- Floor plate that joins an instrument's walls, feet and power supply.
- Datum: x forward from the rear face, y right from the middle, z 0 on the plate's top.
- Left wall, on top, centred on y -121.5: M4 threads x 60, 200, 320; 4 mm dowels x 80, 300.
- Right wall, against the edge at y 245.5: same x positions, z -5.
- Rear panel, against x 3: M4 at y -190, 64, z -6.
- Feet: M5 at x 30, 428, y ±235.
- Supply: M4 at x 130, 280, y -215, -165.
- Tray pins, 3 mm: x 260, 400 at y -97.9, 225.9; x 196.1, 425.9 at y 64.
- M4 from above: cover lugs x 449, y -51, 179; transport screw x 430, y 156; earth x 75, y -232.
- M3 cable mounts: x 62, y -207, -164.
- Room: y from -253.5, x to 454.2.
- Complete instrument 55 kg at most, carried by its underside; other parts about 41 kg. 300 yearly.

Both walls and the tray are located from this plate, so it is one piece of aluminium 6061-T6, 451 x 497.5 x 12 mm, milled and given a trivalent chromate finish, which conducts. Anodising would insulate, and the mains earth and the covers' earth path both join this plate at its M4 screws.

Thickness is for stiffness. With 55 kg, or 540 N, midway between feet 470 mm apart, the plate alone sags 540 x 470³ / (48 x 69,000 x 451 x 12³ / 12) = 0.26 mm; at 8 mm it would be 0.9 mm. Stress is low: 540 x 470 / 4 / (451 x 12² / 6) = 5.9 MPa at mid-span. The 12 mm edge also has room for the right wall's M4 threads and dowels.

The plate weighs 7.3 kg. In steel it would be 21 kg, and the instrument about 62 kg, over the limit.

The left wall's and supply's screws come from below, their heads sunk in counterbores, so that none stands out of the underside. Hands carry the instrument there, so the plate's outer edges and the underside's holes are chamfered by 0.25 mm.

The model, in build123d:

```python
"""Base. z is measured up from the bench: the plate's top, z 0 in the brief, is at 37.5 here."""

from build123d import *

X, Y, Z = Vector(1, 0, 0), Vector(0, 1, 0), Vector(0, 0, 1)
CUT = Mode.SUBTRACT
UP = (Align.CENTER, Align.CENTER, Align.MIN)
PITCH = {3: 0.5, 4: 0.7, 5: 0.8, 6: 1, 8: 1, 10: 1}  # M8 and M10 are fine
CLEAR = {3: 3.4, 4: 4.5, 5: 5.5, 6: 6.6}
HEAD_ROOM = {3: 6, 4: 7.5}
EDGE_BREAK = 0.25  # on the cut edges that a hand meets
SHEET = 1.5
BEND = 3
HALF = 255
FLOOR = 24
LUG_X = 449
FOOT_X = (30, 428)
FOOT_Y = 235
PLATE = 8
BASE_T = 12
BASE_FRONT = 454
DOWEL, DOWEL_SEAT, DOWEL_SLIP = (4, 16), 3.98, 4.02
BASE_Z = FLOOR + SHEET + BASE_T
MID, CHAMBER = 64, 363
LEFT, RIGHT = MID - CHAMBER / 2, MID + CHAMBER / 2
GANTRY_X = 180
SHELF_Z = 168
SUPPLY_AT = (205, -190)
SUPPLY_UP = 10
FRAME_EARTH = Pos(75, -232, BASE_Z)
LANE = 23
ROWS = (430, 408, 391, 374)
DECK_Z = 52
HOT_WELLS = (244, 232)
TRAY_X = (198, 424)
TRAY_HALF = 160
TRAY_ROOM = 1.9
PIN_SEAT = 2.98
NOZZLE_X, NOZZLE_Z = HOT_WELLS[-1], 233
BAR_X = (-28, 18)
TOP_Z = 187
PIVOT = Vector(80, 168)
CHEEK_T = 5
ARM_T = 4
ARM_OFF = 4
CHEEK_Y = CHAMBER / 2 - ARM_OFF - ARM_T - CHEEK_T  # inner faces, from the middle
ARM_TIES = (276, 195, 112)
CHEEK_TIE = (340, 250)
LAMP_Z = 305


def facing(normal, points):
    return [Location(Plane(p, z_dir=normal)) for p in points]


def grid(place, xs, ys, z=0):
    return [place * Pos(x, y, z) for x in xs for y in ys]


def both(v):
    return -v, v


def flipped(places, z=0):
    return [p * Pos(0, 0, z) * Rot(180, 0, 0) for p in places]


def lifted(places, z):
    return [p * Pos(0, 0, z) for p in places]


SUPPLY = Pos(*SUPPLY_AT, BASE_Z + SUPPLY_UP) * Rot(0, 0, 180)
WALL_BOLTS = facing(-Z, [(x, LEFT - PLATE / 2, BASE_Z) for x in (60, 200, 320)])
EDGE_BOLTS = facing(Y, [(x, RIGHT, BASE_Z - 5) for x in (60, 200, 320)])
REAR_BOLTS = [facing(-X, [(2 * SHEET, y, z) for z in (150, 290)]) for y in (LEFT - PLATE / 2, RIGHT + PLATE / 2)] + [facing(-X, [(2 * SHEET, y, BASE_Z - 6) for y in (-190, MID)])]
LUG_BOLTS = grid(Pos(0, MID, BASE_Z), [LUG_X], both(5 * LANE))
KNOB_LOCK = [Pos(ROWS[0], MID + 4 * LANE, BASE_Z)]
WALL_PINS, EDGE_PINS = facing(-Z, [(x, LEFT - PLATE / 2, BASE_Z) for x in (80, 300)]), facing(Y, [(x, RIGHT, BASE_Z - 5) for x in (80, 300)])
FOOT_BOLTS = facing(-Z, [(x, y, FLOOR + SHEET) for x in FOOT_X for y in both(FOOT_Y)])
SUPPLY_BOLTS = flipped(grid(SUPPLY, both(75), both(25)))
TRAY_PINS = grid(Pos(0, MID, BASE_Z), (260, 400), both(TRAY_HALF + TRAY_ROOM)) + grid(Pos(0, MID, BASE_Z), (TRAY_X[0] - TRAY_ROOM, TRAY_X[1] + TRAY_ROOM), [0])


def block(xs, ys, zs, mode=Mode.ADD):
    with Locations((min(xs), min(ys), min(zs))):
        Box(*(abs(b - a) for a, b in (xs, ys, zs)), align=Align.MIN, mode=mode)


def rounds(places, d, z0, z1, mode=Mode.ADD):
    with Locations(*lifted(places, min(z0, z1))):
        Cylinder(d / 2, abs(z1 - z0), align=UP, mode=mode)


def bore(places, d, z0, z1):
    rounds(places, d, z0, z1, CUT)


def tapped(places, d, depth):
    """Blind threads; the drill goes on past them."""
    bore(places, d, 0, -depth)
    bore(places, d - PITCH[d], 0, -depth - 3 * PITCH[d])


def dowelled(places):
    bore(places, DOWEL_SLIP, 0, -DOWEL[1] / 2 - 2)


def tie_places(*hosts):
    return [at for host, at in TIES.values() if host in hosts]


def counterbored(places, d, grip, thickness=PLATE):
    bore(places, CLEAR[d], 0, thickness)
    bore(places, HEAD_ROOM[d], grip, thickness)


def tie(host, at, normal, along):
    return host, Plane(at, x_dir=along, z_dir=normal).location


def in_bay(x, z, along):
    return tie("Left wall-1", (x, LEFT - PLATE, z), -Y, along)


TIES = {  # the piece that each tie mount is screwed to, and its place, x along the wires
    "mains1": tie("Rear panel-1", (2 * SHEET, -207, 95), X, Z), "mains2": tie("Base-1", (62, -207, BASE_Z), Z, X),
    "dc1": tie("Base-1", (62, -164, BASE_Z), Z, X), "dc2": in_bay(25, 140, Z), "dc3": in_bay(90, 180, X), "dc4": in_bay(153, 218, Z),
    "table1": in_bay(52, 112, Z), "table2": in_bay(120, 138, X), "table3": in_bay(245, 138, X), "table4": in_bay(322, 165, Z), "table5": in_bay(300, 225, Z),
    "lift": tie("Gantry-1", (GANTRY_X - PLATE, -55, 412), -X, Y), "magnet1": tie("Gantry-1", (GANTRY_X - PLATE, -70, 360), -X, Z),
    "magnet2": tie("Gantry-1", (GANTRY_X - PLATE, -10, 245), -X, Z), "magnet3": tie("Shelf-1", (120, 5, SHELF_Z + PLATE), Z, X),
    "pump0": tie("Gantry-1", (GANTRY_X, -96, 385), X, Z), "pump1": tie("Gantry-1", (GANTRY_X, -96, 350), X, Z), "pump2": tie("Head plate-1", (NOZZLE_X + BAR_X[0] - PLATE, -48, 390), -X, Z),
    "pump3": tie("Motor bar-1", (215, -22, NOZZLE_Z + TOP_Z + PLATE), Z, Y),
    "heater1": tie("Table-1", (250, -45, DECK_Z), Z, Y), "heater2": in_bay(182, 232, Z), "door": in_bay(250, 222, Z),
    "uv1": tie("Reflector-1", (374, -35, LAMP_Z), Z, Y), "uv2": tie("Door cheek-1", (CHEEK_TIE[0], MID - CHEEK_Y, CHEEK_TIE[1]), Y, Z),
    **{f"uv{k}": tie("Door arm-1", (x, LEFT + ARM_OFF + ARM_T, PIVOT.Y), Y, X) for k, x in enumerate(ARM_TIES, 3)},
    "uv6": tie("Left wall-1", (45, LEFT, 190), Y, Z), "uv7": in_bay(95, 300, X), "rear1": in_bay(95, 335, X), "rear2": in_bay(45, 320, X),
    "panel": in_bay(338, 385, X), "card": in_bay(338, 235, X)}
edge = EDGE_BREAK

with BuildPart() as base:
    block((2 * SHEET, BASE_FRONT), (BEND - HALF, RIGHT), (BASE_Z - BASE_T, BASE_Z))
    if edge:
        chamfer(base.edges().filter_by(Plane.XY), edge)
    counterbored(WALL_BOLTS, 4, 3.6, BASE_T)
    counterbored(lifted(SUPPLY_BOLTS, SUPPLY_UP), 4, 7, BASE_T)
    tapped(EDGE_BOLTS + REAR_BOLTS[2], 4, 10)
    dowelled(EDGE_PINS)
    bore(WALL_PINS, DOWEL_SEAT, 0, BASE_T)
    bore(tie_places("Base-1"), 3, 0, -BASE_T)
    bore(LUG_BOLTS + KNOB_LOCK + [FRAME_EARTH], 4, 0, -BASE_T)
    bore(FOOT_BOLTS, 5, 0, -BASE_T)
    bore(TRAY_PINS, PIN_SEAT, 0, -BASE_T)
    chamfer(base.edges().filter_by(GeomType.CIRCLE).group_by(Axis.Z)[0], EDGE_BREAK)  # the instrument is carried by its underside

result = base.part
```
